- One collar for every place on a toy's 2 mm steel shafts and pins where something must be kept from sliding off. Ten per toy, 200,000 a year.
- It is pushed on by a child's fingers, stays where it is put, and can be pulled off again.
- Its neighbours are wooden walls and legs that turn or slide against its end, with 2.2 mm holes and slots 2.4 mm wide.
- In one place it fills a 3 mm space between a wall's running gap and a wheel hub.
- The worst thrust is 12 N along the shaft. On a pin two collars in a row share it; at a wall one collar takes it alone.
- On the leg, another wooden piece begins 6.5 mm from the shaft's axis.

Grip without tools calls for a soft material, so the collar is moulded in HDPE. Its plain 1.9 mm bore stretches over the 2 mm wire; crush ribs are not needed. Lead-ins of 0.3 mm at both ends let it start from either side.

The tightest place sets the length at 3 mm. The outside is 5 mm, which laps the 2.4 mm slots by 1.3 mm on each side and stays 4 mm clear of the wooden piece on the leg.

Plastic relaxes, so the aged grip is what counts. I estimate 12 N per collar, 24 for the pair and 16 at the loose end of the bore's tolerance, against 12 N of thrust. A single collar at a wall therefore has no margin, and at that loose end it holds only 8 N, 4 short: where no wheel hub backs it, it can slide in a tug. So a second collar is pushed up behind it there, on the side away from the wall, where 6.6 mm of the shaft is free; it takes 3 and leaves 3.6. That gives each wall the pair's 16 N, 4 more than the thrust; samples must show the grip. It also makes twelve collars per toy, two more than the brief counts, and 240,000 a year. All are alike.

One degree of draft runs from the wide end, where the mould parts, and the far edge is rounded 0.4 mm.

The part in build123d (millimetres):

```python
"""Collar. Soft, and 0.1 tight on the diameter: aged, each should still hold about 12 N along plain wire."""

import math
from build123d import *

PRESS_BORE, BORE_LEAD = 1.9, 0.3        # the bore of toy gears and pulleys for 2 mm shafts
BORE_RIBS, BORE_RIB_H, BORE_RIB_R = 6, 0.04, 0.4    # in the stiff plastics only crush ribs are that tight, and a hub strains by under 2%
DRAFT, ROOT_R = 1, 0.4                  # on hubs, rims and collars
COLLAR_D, COLLAR_L = 5, 3       # two in a row keep each leg on its pin, and hold at a wall where no wheel hub backs them
FLOOR = (Align.CENTER, Align.CENTER, Align.MIN)


def taper(height):
    return height * math.tan(math.radians(DRAFT))


def press_bore(z0, z1, ribbed=True, blind=False):
    """A bore for a 2 mm shaft, with a lead-in at each open end. Only soft polyethylene takes it without ribs."""
    r = PRESS_BORE / 2
    mouths = [Location((0, 0, z0)), Location((0, 0, z1), (180, 0, 0))]
    with BuildPart() as bore:
        with BuildSketch(Plane.XY.offset(z0)):
            Circle(r + BORE_RIB_H if ribbed else r)
            if ribbed:
                with PolarLocations(r + BORE_RIB_R, BORE_RIBS, start_angle=180 / BORE_RIBS):
                    Circle(BORE_RIB_R, mode=Mode.SUBTRACT)
        extrude(amount=z1 - z0)
        with Locations(*mouths[:1 if blind else 2]):
            Cone(r + BORE_LEAD, r - BORE_LEAD, 2 * BORE_LEAD, align=FLOOR)
    return bore.part


with BuildPart() as part:
    Cone(COLLAR_D / 2, COLLAR_D / 2 - taper(COLLAR_L), COLLAR_L, align=FLOOR)
    fillet(part.edges().sort_by(Axis.Z)[-1], ROOT_R)
    add(press_bore(0, COLLAR_L, ribbed=False), mode=Mode.SUBTRACT)

result = part.part
```
